A pipe camera slides backwards into its crawler and plugs itself in. This part shuts the rear of the camera's barrel and carries the plug. Distances run rearward from the barrel's end; the other positions are from its axis.

- Barrel: outside 76; bore 72 for the first 8.2 mm, narrowing to 70.5 from 11 to 21 mm deep. An O-ring seals there. Three M2.5 screws pass through its wall 6 mm from the end, at the right, the left and below.
- The camera stops against a wall at 20, whose corner has a radius of 6. The wall ends 5 below the axis.
- Plug: shell 16, 9 above the axis, with its own seal under a 24 mm square flange. The flange's four M2.5 screws lie 8 to each side of the plug's middle, and 8 above and below it. A cable leaves it to the front.
- Guide pin: 6 mm, 23 to the right, seen from behind, and 3 above. It reaches in as far as 2 and must find this part before the plug meets its socket.
- 0.7 bar inside, 10 m of sewage outside.
- Yearly number: 150.

Nearly all of this part is round, so it is turned from 6061-T6, then drilled and anodised black.

It ends at 20 mm, flat against the wall, and its rear edge has a radius of 6.5 mm to clear the wall's 6 mm corner. The spigot follows the barrel's two bores and carries a 2 mm O-ring 15 mm deep, on a root of 67.4 mm. In the 70.5 mm bore that squeezes the ring by 22 per cent. Three radial M2.5 threads hold the cap.

A hollow 54 mm across makes room for the cable and leaves a floor 22 mm thick. That thickness is used: the guide pin's hole is 19 mm deep and still blind, so it needs no seal. The hole is 6.4 mm wide and opens to 10 mm, which catches a camera that comes in a little off line. The plug's bore goes right through, with four M2.5 threads round it.

The model, in FreeCAD:

```python
"""End cap. z runs to the rear along the barrel's axis, and the barrel's end is at z = 250; x points right, seen from behind, and y up.

The names UP, REAR and FRONT are the crawler's: on the cap they point to the rear, right and left.
"""

import FreeCAD as App
import Part
from FreeCAD import Vector
from math import cos, radians, sin, tan

SIDES = (-1, 1)  # left, right
UP = (0, 0, 1)
FRONT = (-1, 0, 0)
REAR = (1, 0, 0)
PITCH = {2: 0.4, 2.5: 0.45, 3: 0.5, 4: 0.7, 5: 0.8, 6: 1, 8: 1.25}
GROOVE = {1: (1.4, 0.75), 1.5: (2.05, 1.15), 2: (2.7, 1.5)}  # O-ring cord: width and depth of its groove

BARREL_D = 76
SEAT_END = 270
SEAT_ROUND = 6
PLUG_Z = 9
PLUG_SHELL = 16
PLUG_POSTS = 8
GUIDE_PIN = 6
GUIDE_AT = (23, 3)
BARREL_SPAN, CAP_END = (-52, 250), SEAT_END
BARREL_SEAT = 70.5
BARREL_MOUTH = 72
MOUTH_Z = (-22.8, 241.8)
CAP_FRONT = 230
SPIGOT = BARREL_MOUTH / 2 - 0.04
SPIGOT_LAND = BARREL_SEAT / 2 - 0.05
SPIGOT_GROOVE = BARREL_SEAT / 2 - 1.55
CAP_RING_Z = 235
BARREL_SCREW_Z = (-25, 244)


def o_groove(radius, root, z, cord=2):
    return [(radius, z - GROOVE[cord][0] / 2), (root, z - GROOVE[cord][0] / 2), (root, z + GROOVE[cord][0] / 2), (radius, z + GROOVE[cord][0] / 2)]


CAP_SEAM, CAP_ROOM = (256, 258, BARREL_D / 2 - 1), (27, 248)
ROOM_ROUND = 0.8
END_ROUND = SEAT_ROUND + 0.5
BARREL_WAYS = (REAR, FRONT, (0, -1, 0))  # right, left and down


def half_section(profile):
    """The edges through a turned piece's profile (radius, z)."""
    return Part.makePolygon([Vector(r, 0, z) for r, z in profile]).Edges


def corner_arc(r, z, radius, start, end):
    """A rounding about (r, z), between two angles."""
    points = [Vector(r + radius * cos(radians(a)), 0, z + radius * sin(radians(a))) for a in (start, (start + end) / 2, end)]
    return Part.Arc(*points).toShape()


def turn(edges):
    return Part.Face(Part.Wire(edges)).revolve(Vector(0, 0, 0), Vector(0, 0, 1), 360)


def drill(at, way, d, depth, tap=False, through=False, sink=0):
    """The tool for a hole. at: its mouth; way: out of the work; sink: diameter of a countersink."""
    r = core = d / 2
    deep = depth
    profile = [(0, 0)]
    if sink:
        profile += [(sink / 2, 0), (r, r - sink / 2)]
    else:
        profile += [(r, 0)]
    profile += [(r, -depth)]
    if tap:
        core = (d - PITCH[d]) / 2
        deep = depth + 1.5 * PITCH[d] + 0.1
        profile += [(core, -depth), (core, -deep)]
    tip = 0 if through else core * tan(radians(20))
    profile += [(0, -deep - tip), (0, 0)]
    tool = turn(half_section(profile))
    tool.Placement = App.Placement(Vector(*at), App.Rotation(Vector(0, 0, 1), Vector(*way)))
    return tool


END_CAP = [
    *half_section([
        (CAP_ROOM[0], CAP_ROOM[1] - ROOM_ROUND),
        (CAP_ROOM[0], CAP_FRONT),
        (SPIGOT_LAND - 0.6, CAP_FRONT),
        (SPIGOT_LAND, CAP_FRONT + 1),
        *o_groove(SPIGOT_LAND, SPIGOT_GROOVE, CAP_RING_Z),
        (SPIGOT_LAND, MOUTH_Z[1] - 1.5),
        (SPIGOT, MOUTH_Z[1] + 0.3),
        (SPIGOT, BARREL_SPAN[1]),
        (BARREL_D / 2, BARREL_SPAN[1]),
        (BARREL_D / 2, CAP_SEAM[0]),
        (CAP_SEAM[2], CAP_SEAM[0]),
        (CAP_SEAM[2], CAP_SEAM[1]),
        (BARREL_D / 2, CAP_SEAM[1]),
        (BARREL_D / 2, CAP_END - END_ROUND),
    ]),
    corner_arc(BARREL_D / 2 - END_ROUND, CAP_END - END_ROUND, END_ROUND, 0, 90),
    *half_section([
        (BARREL_D / 2 - END_ROUND, CAP_END),
        (0, CAP_END),
        (0, CAP_ROOM[1]),
        (CAP_ROOM[0] - ROOM_ROUND, CAP_ROOM[1]),
    ]),
    corner_arc(CAP_ROOM[0] - ROOM_ROUND, CAP_ROOM[1] - ROOM_ROUND, ROOM_ROUND, 90, 0),
]

SPIGOT_TAPS = [drill((w[0] * SPIGOT, w[1] * SPIGOT, BARREL_SCREW_Z[1]), w, 2.5, 5, tap=True) for w in BARREL_WAYS]
PLUG_BORE = drill((0, PLUG_Z, CAP_END), UP, PLUG_SHELL, CAP_END - CAP_ROOM[1], through=True, sink=PLUG_SHELL + 0.8)
PLUG_TAPS = [drill((i * PLUG_POSTS, PLUG_Z + j * PLUG_POSTS, CAP_END), UP, 2.5, 6.2, tap=True) for i in SIDES for j in SIDES]
GUIDE_HOLE = drill((*GUIDE_AT, CAP_END), UP, GUIDE_PIN + 0.4, 19, sink=10)

cap = turn(END_CAP)
cap = cap.cut([*SPIGOT_TAPS, PLUG_BORE, *PLUG_TAPS, GUIDE_HOLE])

result = cap
Part.show(result)
```
